- Job: joins the upper nose shell to the belly shell inside a drone's body, on the right, and holds the edge of a level equipment plate.
- Datum: centre plane; y aft from the body's main seam; z up from the line where the shells meet.
- Shells: 1.1 mm skins with a 0.2 mm gap at z = 0. Outer half width 74 mm at y −900, 100 at −815, 130 at −680.
- Plate: 2 mm thick, z −1 to +1, its edge 2.7 mm inside the outer surface.
- Ends: the nose tip stops at y −928, and the next rail begins at y −628.
- Load: about 20 N down from the plate in a 3 g landing, nearly all of it from a camera that hangs on the plate between y −690 and −630.
- Outdoor use, up to 40 °C.
- 60 a year.

The rail has to follow a body that curves in plan and leans in section, so I sinter it in PA12, which needs no tool for that shape. It is a T in section. The upright flange is 20 mm high and 1.3 mm thick, and laps each shell by 10 mm, so it covers the gap and lines up both edges. A 1.3 mm ledge stands out from it just above the plate and laps it by about 5.5 mm. The camera's load comes in over the last 60 mm and pulls the plate down off the ledge. That leaves some 330 mm² of bond for 20 N, or 0.06 MPa on average, with more at the ledge's rim, where it starts to peel. The plate's 2 mm edge is glued to the flange as well, and over the same 60 mm it could take all of the load in shear at 0.17 MPa, which is little for epoxy. I leave 0.15 mm for adhesive on the shells, on the plate and at both ends.

CAD program (build123d, mm):

```python
"""Right front chine rail."""

import math
from bisect import bisect
from functools import cache
from itertools import accumulate
from build123d import *

GLUE = 0.15  # bond line
HULL = [
    (-960, 49, 4, 0, -6, 3.6, 3.6, 0.3, 0.03), (-900, 74, 23, 0, -44, 3.6, 3.6, 0.3, 0.03),
    (-815, 100, 50, 0, -84, 3.3, 3.6, 0.3, 0.03), (-680, 130, 94, 0, -120, 2.9, 4, 0.24, 0.03),
    (-530, 152, 125, 0, -140, 2.7, 4.5, 0.2, 0.03), (-380, 165, 139, 0, -149, 2.7, 4.5, 0.2, 0.03),
    (-200, 174, 142, 0, -155, 2.7, 4.5, 0.2, 0.03), (0, 178, 140, 0, -160, 2.8, 4.5, 0.2, 0.03),
    (120, 177, 139, 0, -164, 2.9, 4.5, 0.2, 0.03), (260, 172, 133, -14, -168, 3, 4.5, 0.2, 0.03),
    (400, 162, 116, -31, -172, 3, 4.3, 0.2, 0.03), (600, 138, 70, -54, -172, 3, 3.8, 0.18, 0.03),
    (800, 101, 6, -78, -167, 2.7, 2.9, 0.1, 0.02), (920, 68, -27, -95, -163, 2, 2, 0, 0),
    (960, 64, -31, -95, -159, 2, 2, 0, 0), (1120, 61, -34, -95, -156, 2, 2, 0, 0),
]
HULL_STEP = 40
SKIN = 1.1
NOSE_Y = -938
SPLICE_HALF = 28
CHINE_RAILS, CHINE_LAP, CHINE_LEDGE = (NOSE_Y + 10, -628, -328, -SPLICE_HALF), 10, 7  # where each length starts and ends; its lap on each shell; how far the ledge reaches in from the flange's outer face
LINER_T = 1.3
PLATE_T = 2


def sin(angle):
    return math.sin(math.radians(angle))


def cos(angle):
    return math.cos(math.radians(angle))


def block(x=(-500, 500), y=(-1100, 1700), z=(-600, 600)):
    return Solid.make_box(x[1] - x[0], y[1] - y[0], z[1] - z[0], Plane((x[0], y[0], z[0])))


def between(rows, x):
    """The row at x, on curves that pass through the given rows and never overshoot them."""
    rates = [[(v - u) / (b[0] - a[0]) for u, v in zip(a, b)] for a, b in zip(rows, rows[1:])]
    slopes = [rates[0], *([2 * p * q / (p + q) if p * q > 0 else 0 for p, q in zip(a, b)] for a, b in zip(rates, rates[1:])), rates[-1]]
    k = min(max(bisect([r[0] for r in rows], x) - 1, 0), len(rows) - 2)
    h = rows[k + 1][0] - rows[k][0]
    t = (x - rows[k][0]) / h
    return [(1 + 2 * t) * (1 - t) ** 2 * a + t * (1 - t) ** 2 * h * p + t * t * (3 - 2 * t) * b + t * t * (t - 1) * h * q
            for a, b, p, q in zip(rows[k], rows[k + 1], slopes[k], slopes[k + 1])]


def evenly(fine, count):
    """Points at even steps along a finely divided curve."""
    run = [0, *accumulate((b - a).length for a, b in zip(fine, fine[1:]))]
    spots = [(bisect(run, s := run[-1] * k / count) - 1, s) for k in range(1, count)]
    return [fine[0], *(fine[i] + (fine[i + 1] - fine[i]) * ((s - run[i]) / (run[i + 1] - run[i])) for i, s in spots), fine[-1]]


def quadrant(power, steps=120):
    """A quarter of a full ellipse, from (1, 0) to (0, 1)."""
    return [(abs(cos(90 * k / steps)) ** (2 / power) * (k < steps), sin(90 * k / steps) ** (2 / power)) for k in range(steps + 1)]


def curve(points, start=None, end=None):
    ends = [Vector(start).normalized() * (points[1] - points[0]).length, Vector(end).normalized() * (points[-1] - points[-2]).length] if start else None
    return Edge.make_spline(points, ends, parameters=list(range(len(points))), scale=False)


def inset(points, beyond, ways, square_to, wall):
    """Points of a section, moved inward in their plane so far that the wall is even. beyond: the same points a step further on."""
    out = []
    for p, q, way in zip(points, beyond, ways):
        flat = way.cross(square_to).normalized()
        out.append(p + flat * (wall / abs(flat.dot(way.cross(q - p).normalized()))))
    return out


def mirror_of(piece, about=Plane.YZ):
    with BuildPart() as part:
        add(piece.mirror(about))
    return part.part


def hull_quarter(y, up):
    """Points from the chine to the centre line, and the curve's direction at both ends."""
    _, half, top, chine, bottom, n_up, n_low, lean, keel = between(HULL, y)
    high, power, sign = (top - chine, n_up, 1) if up else (chine - bottom, n_low, -1)
    if up:
        lean, keel = min(lean, 0.1), keel * min(max((y - 380) / 120, 0), 1)
    fine = [Vector(x := (half - lean * high * s) * c, y, chine + sign * (high - keel * x) * s) for c, s in quadrant(power)]
    return evenly(fine, 8), Vector(-lean, 0, sign), Vector(-1, 0, sign * keel)


@cache
def hull(wall=0.0):
    """The whole body; with wall, what lies that far inside its skin."""
    wires = []
    for y in range(HULL[0][0], HULL[-1][0] + 1, HULL_STEP):
        arcs = []
        for up in (True, False):
            points, start, end = hull_quarter(y, up)
            sign = 1 if up else -1
            ways = [Vector(0, 0, 1), *((b - a) * sign for a, b in zip(points, points[2:])), Vector(-sign, 0, 0)]
            points = inset(points, hull_quarter(y + 1, up)[0], ways, Vector(0, 1, 0), wall)
            if not up:
                points[0] = arcs[0].position_at(0)
            arcs.append(curve(points, start, end))
        wires.append(Wire(arcs + [a.mirror(Plane.YZ) for a in arcs]))
    return Solid.make_loft(wires)


def bond():
    return hull(SKIN + GLUE)


@cache
def make_chine_rail(k):
    """A T section: its flange laps the nose shell and the belly shell, its ledge the chine plate."""
    x, y, ledge = (20, 200), (CHINE_RAILS[k] + GLUE, CHINE_RAILS[k + 1] - GLUE), PLATE_T / 2 + GLUE
    with BuildPart() as part:
        add(block(x, y, (-CHINE_LAP, CHINE_LAP)) - hull(SKIN + GLUE + LINER_T))
        add(block(x, y, (ledge, ledge + LINER_T)) - Pos(-CHINE_LEDGE, 0, 0) * bond())
        add(bond(), mode=Mode.INTERSECT)
    return part.part


@cache
def make_right_chine_rail(k):
    return mirror_of(make_chine_rail(k))


result = make_right_chine_rail(0)
```
